A weight-loaded relief valve in a vacuum pump slides on a rod. This cover closes the chamber above it, carries the rod and stops the lift. The axis leans 45°. Heights are from the joint face, plus outward.

- Chamber: machined pad of 220 mm diameter, mouth 164. Four M8 × 20 screws on 198, into threads 17 deep.
- Seal: O-ring of 170 × 4.
- Valve: 140 diameter. Its top is at −4 when shut, and it lifts 32.
- Above it lies a rubber buffer, 44 diameter and 8 thick, round the rod.
- Rod: 20 diameter, with an M12 thread 16 long. It must stand true to the mouth.
- The 7.6 kg valve hangs from the rod when the cover is lifted off.
- Vacuum inside, atmosphere outside.
- 400 a year.

The stop follows from the valve: −4 + 32 + 8 puts it at 36 mm. A 44 mm boss comes down from the roof to that height, backs the whole buffer, and holds the rod's M12 thread. The tapped hole stays blind, with nearly 10 mm of iron over the drill's point, so it cannot leak.

Grey iron is sand-cast with the joint down. The room is 150 mm across at its mouth and still clears the valve by 3.7 mm all round at full lift. The walls taper for draft and are about 11 mm thick.

A 9 mm spigot centres the cover in the mouth. Joint, spigot, stop and thread are cut in one chucking, so the rod stands square and central. The O-ring lies in a groove 3 mm deep, which squeezes its 4 mm cord by 25% until metal meets metal. The atmosphere presses the cover on with about 2.3 kN, so four screws are enough. Their heads are sunk 8 mm.

CAD program (CadQuery, mm):

```python
"""Valve cover."""

import cadquery as cq

ROOT_R = 3
EDGE_BREAK = 0.5                # chamfer on the cut edges that a hand meets
CHEST_N = 280
VALVE_PAD_D = 220
VALVE_PAD_H = 3
VALVE_MOUTH_D = 164
VALVE_N = CHEST_N + VALVE_PAD_H
SEAT_N = 215
GROOVE_W = 5.2
GROOVE_DEPTH = 3
SLIP = 0.04
CAP_FLANGE_D, CAP_FLANGE_T, CAP_PCD, CAP_SINK_D, CAP_SINK = VALVE_PAD_D, 14, 198, 14, 8
CAP_ROOT_D, CAP_TOP_D, CAP_H = 171, 168, 73
CAP_ROOM_D, CAP_ROOM_H, CAP_SPIGOT, CAP_BOSS_D, CAP_RING_D = 150, 63, 9, 44, 170
SEAT_Z = SEAT_N - VALVE_N
PAD_T = 4
BUFFER_T = 8
WEIGHT_H = 60
VALVE_LIFT = 32
WEIGHT_Z = SEAT_Z + PAD_T
STOP_Z = WEIGHT_Z + WEIGHT_H + VALVE_LIFT + BUFFER_T
ROD_THREAD_L = 16
PITCH = {3: 0.5, 5: 0.8, 6: 1, 8: 1.25, 12: 1.75, 16: 2}
TAP_DRILL = {5: 4.2, 6: 5, 8: 6.8, 12: 10.2, 16: 14}
CLEAR = {3: 3.4, 5: 5.5, 6: 6.6, 8: 9, 12: 13.5}


def tapped(d, depth, z):
    """A blind tapped hole, up from z, drilled three pitches deeper than its thread."""
    drill = TAP_DRILL[d]
    drill_end = z + depth + 3 * PITCH[d]
    return (
        cq.Workplane("XZ")
        .polyline([(0, z), (d / 2, z), (d / 2, z + depth), (drill / 2, z + depth),
                   (drill / 2, drill_end), (0, drill_end + 0.3 * drill)])
        .close()
        .revolve(360, (0, 0, 0), (0, 1, 0))
    )


def valve_cover_body():
    """The valve cover without its holes."""
    spigot, room = VALVE_MOUTH_D / 2 - SLIP, CAP_ROOM_D / 2
    points = [
        (0, STOP_Z), (CAP_BOSS_D / 2, STOP_Z), (CAP_BOSS_D / 2 + 1, CAP_ROOM_H), (room - 2.5, CAP_ROOM_H), (room, -CAP_SPIGOT),
        (spigot - 1, -CAP_SPIGOT), (spigot, 1 - CAP_SPIGOT), (spigot, 0),
        (CAP_FLANGE_D / 2 - EDGE_BREAK, 0), (CAP_FLANGE_D / 2, EDGE_BREAK), (CAP_FLANGE_D / 2, CAP_FLANGE_T),
        (CAP_ROOT_D / 2, CAP_FLANGE_T), (CAP_TOP_D / 2, CAP_H), (0, CAP_H),
    ]
    half = (
        cq.Sketch()
        .polygon([*points, points[0]])
        .vertices()
        .filter(lambda v: v.Center().x > 1 and round(v.Center().y) in (CAP_FLANGE_T, CAP_ROOM_H, CAP_H))
        .fillet(ROOT_R)
        .reset()
    )
    return cq.Workplane("XZ").placeSketch(half).revolve(360, (0, 0, 0), (0, 1, 0))


groove = cq.Workplane("XY").circle(CAP_RING_D / 2 + GROOVE_W).circle(CAP_RING_D / 2).extrude(GROOVE_DEPTH)

cover = (
    valve_cover_body()
    .cut(groove)
    .copyWorkplane(cq.Workplane("XY", origin=(0, 0, CAP_FLANGE_T)))
    .polarArray(CAP_PCD / 2, 45, 360, 4)
    .cboreHole(CLEAR[8], CAP_SINK_D, CAP_SINK)
)
cover = (
    cover.edges("%CIRCLE")
    .filter(lambda e: abs(e.radius() - CAP_SINK_D / 2) < 1e-3 and abs(e.Center().z - CAP_FLANGE_T) < 1e-3)
    .chamfer(EDGE_BREAK)
)

result = cover.cut(tapped(12, ROD_THREAD_L + 3, STOP_Z))
```
